- Seals the closing plate under the foot of a robot arm.
- It lies between a machined aluminium face and a flat steel plate 3 mm thick.
- Plate outline, from the centre of the foot with x forward: radius 87, with a tail 128 wide running back to x = -102.
- Eleven M4 screws pass through: seven on a 163 mm circle at 0°, ±40°, ±80° and ±120° from the front, two at (-88, ±58) and two at (-96, ±22).
- The joint is 0.8 mm thick when closed. No stops set it, so the gasket must bear evenly between screws up to 56 mm apart.
- Water stands under the foot after washing (IP67); grease may reach it from inside.
- It is renewed whenever the plate comes off. 3000 a year, plus spares.

A joint of 0.8 mm and a stiff plate suit a solid sheet 1 mm thick, squeezed by a fifth. Nitrile stands both water and grease. Sponge would close more easily, but with no stops the screws would flatten it.

The shape is a band 6 mm wide that follows the plate's edge. A full sheet would waste material and cover the opening for the drive.

The seven screws on the circle lie 81.5 mm from the centre, close to the band's inner edge at 81. A plain band would be cut open there. So each screw gets an eye 10.9 mm across round its 4.5 mm hole, which leaves 3.2 mm of rubber all round. The eyes also keep the gasket in place while the plate is lifted on.

One stroke of a steel-rule die cuts outline and holes.

The model, in CadQuery:

```python
"""Bottom gasket."""

import math
import cadquery as cq

GASKET = 1
CLEAR = {3: 3.4, 4: 4.5, 5: 5.5, 6: 6.6, 10: 11}
BOX_BACK = -102
BOTTOM_R = 87
NECK_X, BACK_HALF = -60, 64  # where the straight sides of the back meet the tangents to the round
CORNER_R = 4
WIDTH = 6


def outline(inset=0.0):
    """A plate of straight lines and tangent arcs round the corners, drawn in by inset."""
    r, half = BOTTOM_R - inset, BACK_HALF - inset
    angle = math.atan2(BACK_HALF, NECK_X) - math.acos(BOTTOM_R / math.hypot(NECK_X, BACK_HALF))
    u, v = math.cos(angle), math.sin(angle)
    neck = (r - half * v) / u
    back = BOX_BACK + inset
    return (
        cq.Workplane("XY")
        .moveTo(r * u, -r * v)
        .threePointArc((r, 0), (r * u, r * v))
        .lineTo(neck, half)
        .lineTo(back, half)
        .lineTo(back, -half)
        .lineTo(neck, -half)
        .close()
        .extrude(GASKET / 2, both=True)
        .edges("|Z").filter(lambda e: abs(e.Center().x - neck) < 0.1)
        .fillet(CORNER_R + inset)
        .edges("|Z and <X")
        .fillet(max(CORNER_R - inset, CORNER_R / 2))
    )


BOTTOM_BOSSES = [(BOX_BACK + 6, y) for y in (22, -22)]
BOTTOM_SCREWS = [
    *[(163 / 2 * math.cos(math.radians(a)), 163 / 2 * math.sin(math.radians(a))) for a in range(-120, 121, 40)],
    (-88, 58), (-88, -58), *BOTTOM_BOSSES,
]

# A flat gasket that follows a rim, with an eye round each screw
eyes = cq.Workplane("XY").pushPoints(BOTTOM_SCREWS).circle(CLEAR[4] / 2 + 3.2).extrude(GASKET / 2, both=True)
holes = cq.Workplane("XY").pushPoints(BOTTOM_SCREWS).circle(CLEAR[4] / 2).extrude(GASKET, both=True)

result = outline().cut(outline(WIDTH)).union(eyes).cut(holes)
```
